We need the upper housing of a pool cleaner's tube. It carries a guide wheel and a float. Heights z run up the tube from this housing's lower end; +x faces the float.

- Cap below: 54.6 mm spigot to z 11, bead 0.6 mm proud at z 4.5; notches 2.1 mm wide, 2.5 mm deep in its end at 0, 90 and 270°.
- A 32 mm pipe turns inside, and a 72 mm hand nut under the foot, its top at z −0.2.
- Wheel: centre z 43.3, x 2.1, its axis tilted 45° from +z toward +x. Hub 102.7 mm inside; seat and lugs 3.4 mm apart, lugs reaching 49.8 mm radius.
- Float arm: pocket 20 × 4.2 mm, 8.3 mm deep, opening at x 33, z 48.5 to 68.5; hooks at z 46 and 71 catch at x 31.4. 15 N sideways, 81 mm further out.
- Collar: starts at z 86, 47.4 mm outside and 43.6 mm inside; narrows to a 37 mm bore from z 94 to z 112.9, 38 mm groove at z 101. It brings 58 N sideways at z 114, and a 3.9 mm locking peg at z 110.5 on −x.

Sun, chlorine; 50,000 a year.

Everything that must stay upright hangs on this piece, so it may fit only one way. Three teeth at 0, 90 and 270° enter the cap's notches. Windows on the +x and −x sides leave two strips of the foot that spring over the cap's bead.

ASA is stiff and stands the sun. The shell tapers from about 63 to 50 mm, with a wall of about 2.5 mm above a thicker foot. A 102 mm flange, 3 mm thick, lies at 45° as the wheel's track. It thins toward both sides so that the split mould releases it.

The float arm stands on a tenon 4 mm thick and 19.8 mm wide. The 15 N bend it with 15 × 81 / 53 = 23 MPa, which ASA carries.

The neck is 36.6 mm across. Two short beads hold the collar, which can spring oval over them, and a notch takes the peg.

The weak spot is the 11 mm socket on the cap: 58 N at the collar load it with about 6 N·m. That needs a test.

The part in build123d (millimetres):

```python
"""Sleeve."""

import math
from build123d import *

LEAN = 45
TUBE_Z = 25  # height over the floor where the tube's axis starts; stations (*_S) count from there, and NUT_TOP_S is the sleeve's z = 0
TUBE = Pos(0, 0, TUBE_Z) * Rot(0, LEAN - 90, 0)
LEVEL = TUBE.inverse()  # the floor, seen from the tube
DRAFT = 0.6
SLOPE = math.tan(math.radians(DRAFT))
PIPE_R = 16
NUT_TOP_S = 183
SPIGOT_R = 27.3
SPIGOT_L = 11
TOOTH_W = 1.8
TOOTH_H = 2.5
TEETH = (0, 90, 270)  # the sleeve goes on one way only
SNAP_S, SNAP, SNAP_L = 187.5, 0.6, 2.6  # the bead that holds the sleeve
SLEEVE_ROWS = [(31.4, 187), (30, 210), (27.7, 240), (24.8, 264)]
SLEEVE_WALL, SLEEVE_FOOT_R, COLLAR_S, NECK_R = 2.5, 32.4, 269, 18.3
SLEEVE_LINE = [(30.1, 204), (29.2, 217)]  # (r, s) of its ends
ARROW_S, ARROW_L, ARROW_W, ARROW_H, ARROW_BARS, ARROW_BAR_W = 249.5, 10, 8, 0.5, (245.4, 241.3), 2
TRACK_X, TRACK_Z, TRACK_R, TRACK_T = -158.5, 186.5, 51, 3
COLLAR_L = 28.5
COLLAR_FLARE_R = 23.7
COLLAR_LIP = 1.6
NECK_END_S, NECK_SNAP_S, NECK_SNAP, NECK_SNAP_W = COLLAR_S + COLLAR_L - COLLAR_LIP, 284, 0.65, 10
KNOB_S = 293.5
KNOB_NOTCH_W = 5
FOOT_U = 33
FOOT_S = 226
FOOT_L = 31
FINGER_T = 2
FINGER_HOOK = 0.8
TENON_T = 4
TENON_H = 8
TENON_END = 5.6
LEDGE_T = 1.6
SEATED = (Align.CENTER, Align.CENTER, Align.MIN)


def half_section(points, base=0):
    """A section to revolve about z, from (radius, station) corners; station base comes to z = 0."""
    with BuildSketch(Plane.XZ) as section:
        with BuildLine():
            Polyline([(r, s - base) for r, s in points], close=True)
        make_face()
    return section.sketch


def sleeve_outside():
    """The sleeve's body of revolution, solid, from its foot."""
    foot_s = SLEEVE_ROWS[0][1]
    down = lambda points: [(r, s - NUT_TOP_S) for r, s in points]
    with BuildPart() as outside:
        with BuildSketch(Plane.XZ):
            with BuildLine():
                Polyline(down([(0, NECK_END_S), (0, NUT_TOP_S), (SLEEVE_FOOT_R, NUT_TOP_S), (SLEEVE_FOOT_R, foot_s - 1), SLEEVE_ROWS[0]]))
                Spline(down(SLEEVE_ROWS))
                Polyline(down([SLEEVE_ROWS[-1], (COLLAR_FLARE_R, COLLAR_S - 0.5), (COLLAR_FLARE_R - 2.2, COLLAR_S - 0.2), (NECK_R, COLLAR_S + 8),
                               (NECK_R - 0.1, NECK_END_S - 0.5), (NECK_R - 0.5, NECK_END_S), (0, NECK_END_S)]))
            make_face()
        revolve(axis=Axis.Z)
    return outside.part


SLEEVE_LEVEL = Pos(0, 0, -NUT_TOP_S) * LEVEL
FLOAT_FOOT = Pos(FOOT_U, 0, FOOT_S - NUT_TOP_S)


def tenon_blank(corners, grow=0):
    """A plate of the tenon's tapering thickness, from the (x, z) corners of its lower half; x points away from the tube."""
    with BuildPart() as plate:
        with BuildSketch(Plane.XZ):
            Polygon(*corners, *((x, FOOT_L - z) for x, z in reversed(corners)), align=None)
        extrude(amount=TENON_T, both=True)
        with BuildSketch():
            half = lambda x: TENON_T / 2 + grow - x * SLOPE
            Polygon((-50, -half(-50)), (20, -half(20)), (20, half(20)), (-50, half(-50)), align=None)
        extrude(amount=FOOT_L, mode=Mode.INTERSECT)
    return plate.part


def tenon():
    """The float arm stands on its shoulders, and hooks under their ledges."""
    tip, neck = FINGER_T + 0.3, FINGER_T + FINGER_HOOK + 0.8
    return tenon_blank([(-9, neck), (-LEDGE_T, neck), (-LEDGE_T, tip), (-0.5, tip), (0, tip + 0.5), (0, TENON_END), (TENON_H - 1, TENON_END + 0.1), (TENON_H, TENON_END + 0.8)])


def snap_windows():
    """The two cuts across the sleeve's foot; they widen toward either side, for draft."""
    with BuildPart() as window:
        for y in (-18, 0, 18):
            grow = abs(y) * 1.5 * SLOPE
            with BuildSketch(Plane.XZ.offset(y)):
                with Locations((SPIGOT_R - grow, SNAP_S - 0.3 - grow - NUT_TOP_S)):
                    Rectangle(6, SNAP_L + 0.4 + 2 * grow, align=Align.MIN)
        loft(ruled=True)
    return [window.part, window.part.rotate(Axis.Z, 180)]


def knob_notch():
    """The notch in the sleeve's neck for the tip of the lock knob."""
    return Pos(-NECK_R, 0, KNOB_S - KNOB_NOTCH_W / 2 - NUT_TOP_S) * Box(6, KNOB_NOTCH_W, 8, align=SEATED, mode=Mode.PRIVATE)


seat, top = SPIGOT_R + 0.1, NUT_TOP_S + SPIGOT_L
with BuildPart() as track:
    with Locations((TRACK_X, 0, TRACK_Z)):
        Cylinder(TRACK_R, TRACK_T)
    chamfer(track.edges().sort_by(Axis.Z)[-1], 1)
    with BuildSketch(Plane.YZ):
        wide, thin = TRACK_R + 1, TRACK_T / 2 - (TRACK_R + 1) * SLOPE * 0.9
        with Locations((0, TRACK_Z)):
            Polygon((0, TRACK_T / 2), (-wide, thin), (-wide, -thin), (0, -TRACK_T / 2), (wide, -thin), (wide, thin), align=None)
    extrude(amount=TRACK_X - wide, mode=Mode.INTERSECT)
with BuildPart() as beads:  # two short beads on the neck, over which the collar springs oval
    revolve(half_section([(NECK_R - 0.3, NECK_SNAP_S - 1.3), (NECK_R + NECK_SNAP, NECK_SNAP_S), (NECK_R + NECK_SNAP, NECK_SNAP_S + 1.5), (NECK_R - 0.3, NECK_SNAP_S + 4.5)], NUT_TOP_S), Axis.Z)
    Box(NECK_SNAP_W, 3 * NECK_R, 2 * (NECK_END_S - NUT_TOP_S), mode=Mode.INTERSECT)
with BuildPart() as arrows:  # a raised arrow on each side shows the way the water goes
    with BuildSketch(Plane.XZ):
        with Locations((0, ARROW_S - NUT_TOP_S)):
            Polygon((-ARROW_W / 2, 0), (ARROW_W / 2, 0), (0, ARROW_L), align=None)
        with Locations(*((0, s - NUT_TOP_S) for s in ARROW_BARS)):
            Rectangle(ARROW_W, ARROW_BAR_W)
    extrude(amount=SLEEVE_FOOT_R, both=True)
    (low_r, low_s), (high_r, high_s) = SLEEVE_ROWS[-2:]
    revolve(half_section([(0, low_s), (low_r + ARROW_H, low_s), (high_r + ARROW_H, high_s), (0, high_s)], NUT_TOP_S), Axis.Z, mode=Mode.INTERSECT)
with BuildPart() as sleeve:
    add([sleeve_outside(), beads.part, arrows.part, SLEEVE_LEVEL * track.part, FLOAT_FOOT * tenon()])
    # a thin raised line on +x, below the float
    for r, s in SLEEVE_LINE:
        with BuildSketch(Plane.XY.offset(s - NUT_TOP_S)):
            with Locations((r, 0)):
                Circle(1)
    loft()
    revolve(half_section([(0, NUT_TOP_S), (seat + SNAP + 0.6, NUT_TOP_S), (seat + SNAP + 0.05, NUT_TOP_S + 0.6), (seat + SNAP, SNAP_S + 1.2),
                          (seat, SNAP_S + SNAP_L + 0.3), (seat - 0.1, top + 0.5), *((min(r - SLEEVE_WALL, seat - 0.3), s) for r, s in SLEEVE_ROWS[1:]), (PIPE_R + 0.6, COLLAR_S + 7),
                          (PIPE_R + 0.4, NECK_END_S), (0, NECK_END_S)], NUT_TOP_S), Axis.Z, mode=Mode.SUBTRACT)
    # on +x and -x, a window leaves a strip of the foot that springs over the cap's bead
    with BuildSketch(Plane.XZ):
        Polygon((seat + 0.7, 0), (seat + 2, 0), (seat + 2, SNAP_S + 1 - NUT_TOP_S), (seat, SNAP_S + 1 - NUT_TOP_S), (seat + 0.03, 1.2), align=None)
    catch = extrude(amount=7, both=True, mode=Mode.PRIVATE)
    with PolarLocations(0, 2):
        add(catch)
    add(snap_windows(), mode=Mode.SUBTRACT)
    # teeth for the cap's notches, and the notch for the lock knob
    for z, inner, outer, wide in ((0, seat - 1.8, seat + 1.5, TOOTH_W), (54, seat - 2.4, seat - 1.4, TOOTH_W + 1.1)):
        with BuildSketch(Plane.XY.offset(SPIGOT_L - TOOTH_H + z)):
            with Locations((inner, 0)):
                Rectangle(outer - inner, wide, align=(Align.MIN, Align.CENTER))
    tooth = loft(mode=Mode.PRIVATE)
    add([tooth.rotate(Axis.Z, angle) for angle in TEETH])
    add(knob_notch(), mode=Mode.SUBTRACT)

result = sleeve.part
```
